Behind a robot's left shoulder a belt drive must be closed off from visitors' fingers, yet the hood round it has to lift off upward with the arm still in place. From the crossing of the shoulder's axes (x outward, y back, z up, mm), the hood's open rear rim lies at y 96 and runs from x −56.5 to 52 and z −47 to 100, with outer corners of radius 64 at the top and 12 at the foot; its underside at z −47 is missing from x −54.5 to 44 and y 39.5 to 96, and with it the front wall up to z −41. In front of y 39.5 the hood is open below from x −54.5 to −33. A metal plate with its rear face at y 80, whose lower corner toward the body is cut off from x, z = −54, −26 to −30, −40, has clearance holes at x, z = 37, −33; 36, 36 and −24, 78, with M3 threads in the hood beyond it at y 74, and pulleys turn as far back as y 95. The body's side is at x −59; 20 lids a year, painted.

The hood can only lift off over the drive if nothing closes it below. So the lid brings the missing floor with it: a rear wall and an underside in one L-shaped piece.

The floor alone doesn't keep fingers out. It has a notch at its inner front corner, x −54.1 to −35 and y 39.5 to 49.5, and from there a way 14 mm wide leads past the plate's cut corner to the pulley: 30 mm to the plate's rear face and 40 on to the pulley's rim, which a finger can reach. So a 2 mm rib stands on the floor close behind the plate, at y 80.5 to 82.5, from x −54.1 to −28 and up to z −24, and closes that way. Under the plate's lower edge 5 mm stay open, too little for a finger.

I sinter it in PA12 and paint it; 2 mm is enough for the floor, but not for the rear wall. Between the posts and the inner rim that wall spans 91 mm, and at 2 mm a hand that leans on it with 50 N bends it by about 4 mm, onto the turning shaft. So it is 4 mm thick, with the extra on the outside, and gives less than 1 mm. The rear wall follows the hood's rim with a gap of 0.4 mm, and the floor has the same gap at its sides. The wall's inner face is at y 96.4, 1.4 mm behind the turning parts, and its edge stays 2.5 mm off the body.

Three posts, 9 mm across, reach from the wall to the metal plate at y 80, so tightening the screws doesn't bend the wall. The heads sink into 6.2 mm bores and bear on 2 mm at the foot of each post. The same three screws run on through the plate into the hood, and so hold lid and hood together.

The part in CadQuery (millimetres):

```python
"""Left hood lid."""

import cadquery as cq

COVER_WALL, COVER_EDGE = 2, 6
HOOD_IN, HOOD_OUT, HOOD_TOP, HOOD_FOOT, HOOD_BACK = -56.5, -33, 100, -47, 96
REAR_OUT, REAR_FRONT, REAR_CORNER = 52, 39.5, 64
CLEAR = {2.5: 2.9, 3: 3.4, 4: 4.5, 5: 5.5, 6: 6.6, 8: 9}
PLATE_T = 6
ROLL_Y = 74
COVER_BOLTS, LID_FLOOR = ((37, -33), (36, 36), (-24, 78)), (44, -41)
LID_WALL, LID_RIB = 4, (-28, -24)  # the wall keeps a leaning hand off the shaft; the rib ends at this x and z


def block(x0, x1, y0, y1, z0, z1):
    return cq.Workplane("XY", origin=(x0, y0, z0)).box(x1 - x0, y1 - y0, z1 - z0, centered=False)


def rods(d, y0, y1):
    """Round bars along y at the cover bolts."""
    return cq.Workplane("XZ", origin=(0, y1, 0)).pushPoints(COVER_BOLTS).circle(d / 2).extrude(y1 - y0)


def rear_slab(y0, y1, less=0):
    """The outline of the tall rear cheek, from y0 to y1."""
    return (
        cq.Workplane("XZ", origin=(0, y1, 0))
        .moveTo(HOOD_IN + less, HOOD_FOOT + less)
        .lineTo(REAR_OUT - less, HOOD_FOOT + less)
        .lineTo(REAR_OUT - less, HOOD_TOP - less)
        .lineTo(HOOD_IN + less, HOOD_TOP - less)
        .close()
        .extrude(y1 - y0)
        .edges("|Y").edges(">X and <Z").fillet(12 - less)
        .edges("|Y").edges(">X and >Z").fillet(REAR_CORNER - less)
    )


def hood_body(wall):
    """Tall rear cheek of the shoulder and the end of its hub; with a wall, the room inside, which is open to the rear."""
    cheek = (
        rear_slab(REAR_FRONT + wall, HOOD_BACK + wall, wall)
        .faces("<Y").edges("<Z").fillet(COVER_EDGE - wall)
    )
    hub = block(HOOD_IN + wall, HOOD_OUT - wall, REAR_FRONT, REAR_FRONT + 10, HOOD_FOOT - wall, HOOD_TOP - wall)
    return cheek.union(hub)


lid_in = HOOD_IN + COVER_WALL + 0.4

# The underside of the tall cheek, which belongs to the lid
floor = (
    hood_body(0)
    .cut(hood_body(COVER_WALL))
    .intersect(block(lid_in, LID_FLOOR[0] - 0.4, REAR_FRONT, HOOD_BACK + 1, HOOD_FOOT - 1, LID_FLOOR[1] - 0.4))
)

lid_front = HOOD_BACK + 0.4
rib_y = ROLL_Y + PLATE_T + 0.5

part = (
    rear_slab(lid_front, lid_front + LID_WALL)
    .union(floor)
    .union(block(lid_in, REAR_OUT - 12, HOOD_BACK, HOOD_BACK + 1, HOOD_FOOT, HOOD_FOOT + COVER_WALL))
    # this rib keeps fingers from passing the plate's cut corner
    .union(block(lid_in, LID_RIB[0], rib_y, rib_y + COVER_WALL, HOOD_FOOT, LID_RIB[1]))
    .union(rods(9, ROLL_Y + PLATE_T, HOOD_BACK + 1))
    .cut(rods(CLEAR[3], ROLL_Y, HOOD_BACK + 10))
    .cut(rods(6.2, ROLL_Y + PLATE_T + 2, HOOD_BACK + 10))
)

result = part
```
